A laser welder's spare lead passes three times over this support on the side of the cabinet, and the optical fibre inside must never bend tighter than 70 mm radius. The lead is a conduit of about 29 mm and weighs 60 N in all. Taking the support's highest point as datum, it is permanently joined between two upright plates whose facing sides are 110 mm apart: the inner one reaches 116 mm to each side, 8 up and 104 down, with nuts of 11 mm diameter at 90 mm to each side and 49 below, and the outer one is larger all round except at its foot; 400 a year are wanted, for use indoors.

The fibre's bend limit decides the form: an arch with no corner under the lead. I roll a 2 mm DC01 strip to 221 mm outside radius, so the middle of the conduit lies on 221 + 14.5 = 235.5 mm, more than three times the limit.

The strip is 110 mm wide, which fills the space between the plates and takes the three passes of 29 mm side by side with 23 mm to spare. It spans 28° to each side of the crown. Its ends then lie 104 mm out and 26 mm down, still on the inner plate for welding and well above the nuts. Beyond them the turns hang free.

Strength is no problem. Even reckoned as a flat strip held only at the inner plate, it sees 60 x 55 / (207 x 2² / 6) = 24 MPa, and the arch is much stiffer than that.

The blank is laser-cut, rolled, welded to both plates and powder coated with them.

The model, in OpenSCAD:

```openscad
// Hanger saddle. Rolled strip that keeps the stored fibre on a wide radius.
// The origin is on the arch's axis, 221 under its crown, and on the back of the inner plate, which is 2 thick.
// y is up, and z points away from the cabinet.

$fn = 360;

BRACKET = 2;
HANGER_OUT = 112;
SADDLE_R = 221;
SADDLE_ANGLE = 28;

rotate([0, 0, 90 - SADDLE_ANGLE])
    rotate_extrude(angle = 2 * SADDLE_ANGLE)
        translate([SADDLE_R - BRACKET, BRACKET])
            square([BRACKET, HANGER_OUT - BRACKET]);
```
